- Last gear of a vacuum's brush drive. It turns the roller at 1,200 rpm, either way, with 0.08 N m, or 0.15 N m in a jam.
- Datum: inner face of its teeth; the roller lies on the negative side.
- Mating gear: PA6, module 0.6, 40 teeth, shift -0.3, at 21.0 mm centres, teeth from 0 to +4.2.
- Bearing: sintered bronze bush, 12.03 bore, from -3.2 to -0.2.
- Roller: end face at -5.7, with a hexagonal socket 10.3 across flats and 7 deep.
- The owner takes the roller out for hair, by sliding it 6.5 mm away and then down.
- The gearbox lid is at +7.3; a fixed 5 mm peg on it reaches in to +4.3.
- Yearly need: 150,000. Hair and dust on the roller side, grease on the other.

Gear, journal and coupling are one acetal moulding, so nothing can slip between them. Acetal runs well both in oiled bronze and against a nylon gear.

The 21.0 mm centres give 30 teeth, with a shift of +0.3 to match the mate. The teeth are 4.2 mm wide. The journal is 11.95 mm at its root, a running fit in the bush.

Beyond it a 10 mm hexagon enters the roller by 5.1 mm. That is less than the 6.5 mm slide, so the roller comes free. The 0.3 mm of play and a chamfered nose let the owner find the socket without looking.

A 5.2 mm hollow runs in from the lid side. It takes the lid's peg for 2.8 mm, which steadies the outer end, and it keeps the thick journal from sinking as it cools. A closed end of 1.9 mm keeps hair out and takes the mould's gate on the axis.

CAD program (FreeCAD, mm):

```python
"""Roller gear. Its journal points to -z and ends in the hexagon that drives the roller."""

import math
import FreeCAD as App
import Part
from FreeCAD import Vector

DRAFT = 0.5
STAGES = [(0.5, 12, 48), (0.6, 13, 50), (0.7, 12, 44)]  # module, pinion, wheel
SHIFT, BACKLASH = 0.3, 0.06
FIRST_W = 2.5
FIRST_L = 7.1
ROLLER_X1 = 76
GEAR_X = 81.7
ROLLER_TEETH = 30


def polar(radius, degrees, z=0):
    return Vector(radius * math.cos(math.radians(degrees)), radius * math.sin(math.radians(degrees)), z)


def disc(diameter, start, end):
    """A round drawn along z from start to end, narrowing by its draft."""
    length = abs(end - start)
    r = diameter / 2
    return Part.makeCone(r, r - length * math.tan(math.radians(DRAFT)), length, Vector(0, 0, start), Vector(0, 0, end - start))


def hexagon(across, start, end):
    """A hexagon drawn along z from start to end, narrowing by its draft."""
    wires = []
    for z in (start, end):
        flat = across / 2 - abs(z - start) * math.tan(math.radians(DRAFT))
        corner = flat / math.cos(math.radians(30))
        points = [polar(corner, 60 * k, z) for k in range(6)]
        wires.append(Part.makePolygon(points + points[:1]))
    return Part.makeLoft(wires, True, True)


def gear(module, teeth, shift):
    """Involute teeth, 20 degrees, one of them on +x."""
    pressure = math.radians(20)
    pitch = module * teeth / 2
    base, tip, root = pitch * math.cos(pressure), pitch + module * (1 + shift), pitch - module * (1.25 - shift)
    low, edges = max(base, root), []

    def involute(angle):
        return math.tan(angle) - angle

    def half(r):
        return math.degrees((math.pi / 2 + 2 * shift * math.tan(pressure) - BACKLASH / module) / teeth + involute(pressure) - involute(math.acos(base / max(r, base))))

    def at(r, side, k):
        return polar(r, 360 * k / teeth + side * half(r))

    for k in range(teeth):
        if low > root:
            edges.append(Part.LineSegment(at(root, -1, k), at(low, -1, k)).toShape())
        edges.append(Part.Arc(at(low, -1, k), at((low + tip) / 2, -1, k), at(tip, -1, k)).toShape())
        edges.append(Part.LineSegment(at(tip, -1, k), at(tip, 1, k)).toShape())
        edges.append(Part.Arc(at(tip, 1, k), at((low + tip) / 2, 1, k), at(low, 1, k)).toShape())
        if low > root:
            edges.append(Part.LineSegment(at(low, 1, k), at(root, 1, k)).toShape())
        edges.append(Part.LineSegment(at(root, 1, k), at(root, -1, k + 1)).toShape())
    return Part.Face(Part.Wire(edges))


def nose(shape, diameter, end, length, size):
    """Chamfers the end of a spigot that points to -z."""
    r = diameter / 2 - size
    return shape.common(Part.makeCone(r, r + length, length, Vector(0, 0, end)))


shoulder = ROLLER_X1 + 0.3 - GEAR_X
wheel = gear(STAGES[1][0], ROLLER_TEETH, SHIFT).extrude(Vector(0, 0, FIRST_L - FIRST_W - 0.4))
hub = disc(8.4, 0, FIRST_L)
journal = disc(11.95, 0, shoulder)
drive = nose(hexagon(10, shoulder, shoulder - 5.4), 11.4, shoulder - 5.4, 5.4, size=0.6)

part = wheel.multiFuse([hub, journal, drive]).removeSplitter()
part = part.cut(disc(5.2, FIRST_L, shoulder - 3.5))

result = part.removeSplitter()
Part.show(result)
```
